- The part houses the bearing bush on which a loading ramp tilts through 16 degrees.
- Bush: bronze, 48 mm outside diameter, 48 mm long, pressed in with 0.07 mm of interference. A 40 mm pin runs in it.
- Fork: the pin is held between two cheeks that stand 52 mm apart, and the part sits centred between them.
- Ramp: a steel plate 25 mm thick, in the middle of the fork, carries the part. Its hole is cut to suit.
- A second, identical pivot lies 654 mm away on the same axis, and both bores must line up.
- Radial load: 95 kN.
- Yearly need: 80.

The ramp's plate is only 25 mm thick and the bush is 48 mm long, so the bush needs a sleeve that supports its whole length. I make the sleeve 48 mm long as well, which leaves 2 mm to each cheek for paint and welding error.

The outside diameter is 70 mm, so the wall is 11 mm once the bore is finished. The two walls together have 2 x 11 x 48 = 1,056 mm². At 95 kN that is 90 MPa, even without help from the plate around them.

It is turned from S355, which welds well to the plate. Welding pulls the bore out of round and out of line, so the final 48 mm bore is cut afterwards, in one line with the other pivot. A sleeve turned to 48 mm at once would leave nothing to cut, so I have the bore turned to 44 mm, which leaves 2 mm a side for boring.

The program draws the sleeve as it is turned, before welding. Its 0.5 mm chamfers at the bore only break the edges, and boring takes them away. The 0.5 mm chamfers that lead the bush in are therefore cut last, at both ends of the final bore.

CAD program (FreeCAD, mm):

```python
"""Pivot boss, as turned for welding; its bore is cut to BUSH_D afterwards."""

import FreeCAD as App
import Part
from FreeCAD import Vector

EDGE = 0.5  # chamfer; cut anew at the final bore, to lead the bush in
BOSS_D = 70
BUSH_D = 48
TURNED_BORE = BUSH_D - 4  # leaves 2 a side for boring after welding
EYE_W = 48


def mirrored(half):
    """A half profile above z = 0, closed by its mirror image below."""
    return [*half, *((r, -z) for r, z in reversed(half))]


def sleeve_profile(bore, outside, length):
    a, b, end = bore / 2, outside / 2, length / 2
    return mirrored([(a, end - EDGE), (a + EDGE, end), (b - EDGE, end), (b, end - EDGE)])


points = [Vector(r, 0, z) for r, z in sleeve_profile(TURNED_BORE, BOSS_D, EYE_W)]
profile = Part.Face(Part.makePolygon(points + points[:1]))
boss = profile.revolve(Vector(0, 0, 0), Vector(0, 0, 1), 360)

result = boss
Part.show(result)
```
